The turning housing of a robot's motor wheel, closed on the side away from the robot. Heights from the tyre's middle plane, plus towards the robot.
- Steel ring with magnets: 86.09 mm outside, -22 to +12, held by shrinking and a 3 mm cross pin at -5. Passes on 9 N m; housing up to 85 °C.
- Magnet spacer: 76 to 80 mm across, foot at -28.5.
- Bearing: 28 mm outside, -18 to -11, up to 447 N, pressed in and bonded with retaining compound. A fixed sleeve surrounds it, 35.8 mm inside at -11 and wider below.
- Sensor magnet's cup: 14 mm across, -33.3 to -28.5, on the axis. The fixed sensor above is 14.75 mm across.
- Tyre: between -15 and +15, seat 94 mm at +15, slid on from there.
- Cover: joins at +15 with a spigot 85.97 mm across and 2.5 mm deep, and six M4 screws on 92.5 mm.
- 20,000 a year, IP54.

Die-cast A380 gives the closed cup, its boss and its lugs in one shot. Ring bore, bearing seat and cup nest are then bored in one chucking, so magnets, bearing and sensor share an axis.

One 86 mm bore takes both the steel ring and the cover's spigot. The shrink puts about 50 MPa into the 4 mm rim. A reamed hole takes the pin for when heat eases that grip.

The M4 threads need metal outside the ring, so six lugs stand out from the rim. They key the tyre too. The rim widens by 1° a side towards a 105 mm flange, which is draft for the die and a stop for the tyre.

The bearing's boss is 33.5 mm across, with a wall of 2.8 mm, and turns inside the fixed sleeve. From 20 to 85 °C its seat grows about 0.018 mm more than the bearing's steel ring (28 mm x 65 K x 9.8 millionths). That is more than the 0.015 mm press, so the retaining compound must hold the ring when hot. The floor is 3 mm thick, with six ribs 1.5 mm high that carry the spacer. A low cap on the outside makes room for the cup.

The model, in FreeCAD:

```python
"""Rotor shell."""

import math
import FreeCAD as App
import Part
from FreeCAD import Vector

FLANGE_D = 105
FLANGE_Z = 19
FLANGE_T = 4
JOINT_Z = FLANGE_Z - FLANGE_T
RIBS = 6
RIB_T = 2
RIB_ROOT_R = 0.8
SCREWS = 6
SCREW_CIRCLE = 92.5
SCREW_D = 4
SHELL_BEARING = (15, 28, 7, 19.2, 24, 4)  # 6902-2RS, clearance C3
SHELL_BEARING_Z = -18
OUTER_RING_PRESS = 0.015  # between ISO 286 M7 and N7: the outer rings turn under their load
STATOR_D = 74
SHEET_T = 0.5
SHEETS = 66
STACK_L = SHEETS * SHEET_T
STACK_TOP = 11.5
STACK_MID = STACK_TOP - STACK_L / 2
AIR_GAP = 0.5
MAGNET_T = 2.5
MAGNET_BOND = 0.1  # the film of toughened adhesive behind a magnet
RING_BORE = STATOR_D + 2 * (AIR_GAP + MAGNET_T + MAGNET_BOND)
RING_D = 86
RING_L = STACK_L + 1
RING_Z = STACK_MID - RING_L / 2
RING_PIN = (3, 6)  # ISO 2338; it carries the torque when a hot shell eases its grip
RING_PIN_ANGLE = 90
SHELL_WALL = 3
RIM_D = 94  # the tyre's seat, at the mouth
RIM_DRAFT = 1
RIM_ROOT_R = 0.8
LUG_D = 7.4
TAP_DEPTH, TAP_DRILL_DEPTH, TAP_DRILL_D = 9, 11.5, 3.3
FLOOR_Z = -30
FAR_DRUM_D = 92
CAP_D = 35
CAP_Z = -35.5
SHELL_BOSS_D = 33.5
SHELL_SEAT_D = SHELL_BEARING[1] - OUTER_RING_PRESS
ENCODER_ROOM_D = 24
FLOOR_RIB_H = 1.5
CAST_R = 1
CORE_DRAFT = 2.5
LEAD_IN = 0.5
ENCODER_MAGNET_Z = -28.5  # its face, 1.8 from the chip
CUP_D = 14
CUP_H = 4.8
CUP_Z = ENCODER_MAGNET_Z - CUP_H
NEST_D, NEST_Z = CUP_D + 0.1, ENCODER_MAGNET_Z - 0.5
ORIGIN, AXIS_Z = Vector(0, 0, 0), Vector(0, 0, 1)


def tan(degrees):
    return math.tan(math.radians(degrees))


def outline(corners):
    """A closed face through (r, z) corners; a third figure rounds that corner."""
    points = [Vector(c[0], 0, c[1]) for c in corners]
    bends = []
    for i, c in enumerate(corners):
        p = points[i]
        if len(c) > 2:
            u = (points[i - 1] - p).normalize()
            v = (points[(i + 1) % len(points)] - p).normalize()
            half_angle = u.getAngle(v) / 2
            reach = c[2] / math.tan(half_angle)
            middle = p + (u + v).normalize() * (c[2] / math.sin(half_angle) - c[2])
            bends.append((p + u * reach, middle, p + v * reach))
        else:
            bends.append((p,))
    edges = []
    for i, bend in enumerate(bends):
        edges.append(Part.LineSegment(bends[i - 1][-1], bend[0]).toShape())
        if len(bend) > 1:
            edges.append(Part.Arc(*bend).toShape())
    return Part.Face(Part.Wire(edges))


def rim_radius(z):
    return RIM_D / 2 + (JOINT_Z - z) * tan(RIM_DRAFT)


def lugs():
    """The shell's six screw lugs, which also key the tyre."""
    # the cone's seam faces the axis, where the rim swallows it
    lug = Part.makeCone(LUG_D / 2 + 2 * JOINT_Z * tan(RIM_DRAFT), LUG_D / 2, 2 * JOINT_Z, Vector(-SCREW_CIRCLE / 2, 0, -JOINT_Z))
    return [lug.rotated(ORIGIN, AXIS_Z, k * 360 / SCREWS) for k in range(SCREWS)]


def ribs(r0, r1, wall, height):
    """Six drafted ribs with rounded roots from r0 to r1, which stand height off the level wall."""
    up, foot = math.copysign(1, height), RIB_T / 2 + abs(height) * tan(8)
    half = [(foot + 1, wall - up / 2), (foot + 1, wall - up / 20), (foot, wall - up / 20, RIB_ROOT_R), (RIB_T / 2, wall + height)]
    section = outline([*half, *[(-c[0], *c[1:]) for c in half[::-1]]])
    section.translate(Vector(0, r0, 0))
    rib = section.extrude(Vector(0, r1 - r0, 0))
    return [rib.rotated(ORIGIN, AXIS_Z, (k + 0.5) * 360 / RIBS - 90) for k in range(RIBS)]


def shell_skin():
    """The shell's faces that stay as cast: outside from the axis to the flange, the floor, and the encoder's room."""
    face, boss, room = FLOOR_Z - SHELL_WALL, SHELL_BOSS_D / 2, ENCODER_ROOM_D / 2
    top, ledge, nest = SHELL_BEARING_Z + SHELL_BEARING[2], CAP_Z + SHELL_WALL + 0.5, CUP_D / 2 + 2.5
    outside = [(0, CAP_Z), (CAP_D / 2 - 2.5, CAP_Z, 2), (CAP_D / 2, face, 1.5), (FAR_DRUM_D / 2 - 2.5, face, 3), (FAR_DRUM_D / 2, -FLANGE_Z, CAST_R)]
    floor = [(RING_BORE / 2 + 0.4, FLOOR_Z, CAST_R), (boss + (top - FLOOR_Z) * tan(CORE_DRAFT), FLOOR_Z, CAST_R), (boss, top, CAST_R)]
    inside = [(room - 0.5, ledge, 0.8), (nest + 0.3, ledge, 0.8), (nest, NEST_Z, 0.8)]
    return outside, floor, inside


def shell_ribs():
    return ribs(SHELL_BOSS_D / 2 - 1, RING_BORE / 2 + 1.5, FLOOR_Z, FLOOR_RIB_H)


def pin_hole(z):
    """The cross pin's hole through rim and flux ring, drilled and reamed after shrinking."""
    hole = Part.makeCylinder(RING_PIN[0] / 2, (FLANGE_D - STATOR_D) / 2, Vector(STATOR_D / 2, 0, z), Vector(1, 0, 0))
    return hole.rotated(ORIGIN, AXIS_Z, RING_PIN_ANGLE)


def make_rotor_shell():
    outside, floor, inside = shell_skin()
    bore, seat, nest = RING_D / 2, SHELL_SEAT_D / 2, NEST_D / 2
    top, shoulder = SHELL_BEARING_Z + SHELL_BEARING[2], SHELL_BEARING_Z
    blank = outline([
        *outside, (FLANGE_D / 2 - LEAD_IN, -FLANGE_Z), (FLANGE_D / 2, LEAD_IN - FLANGE_Z), (FLANGE_D / 2, -JOINT_Z),
        (rim_radius(-JOINT_Z), -JOINT_Z, RIM_ROOT_R), (rim_radius(JOINT_Z), JOINT_Z), (0, JOINT_Z)]).revolve(ORIGIN, AXIS_Z, 360)
    part = blank.multiFuse(lugs()).removeSplitter()

    cavity = outline([
        (0, JOINT_Z), (bore + LEAD_IN, JOINT_Z), (bore, JOINT_Z - LEAD_IN), (bore, RING_Z),
        (RING_BORE / 2 + 0.7, RING_Z), *floor,
        (seat + LEAD_IN, top), (seat, top - LEAD_IN), (seat, shoulder), (ENCODER_ROOM_D / 2 + 0.2, shoulder), *inside,
        (nest + LEAD_IN, NEST_Z), (nest, NEST_Z - LEAD_IN), (nest, CUP_Z), (0, CUP_Z)]).revolve(ORIGIN, AXIS_Z, 360)
    # the cavity's seam lies under a rib
    part = part.cut(cavity.rotated(ORIGIN, AXIS_Z, 180 / RIBS))
    part = part.multiFuse(shell_ribs()).removeSplitter()

    holes = [pin_hole(STACK_MID)]
    for k in range(SCREWS):
        for diameter, depth in ((SCREW_D, TAP_DEPTH), (TAP_DRILL_D, TAP_DRILL_DEPTH)):
            hole = Part.makeCylinder(diameter / 2, depth, Vector(SCREW_CIRCLE / 2, 0, JOINT_Z - depth))
            holes.append(hole.rotated(ORIGIN, AXIS_Z, k * 360 / SCREWS))
    for hole in holes:
        part = part.cut(hole)
    return part.removeSplitter()


result = make_rotor_shell()
Part.show(result)
```
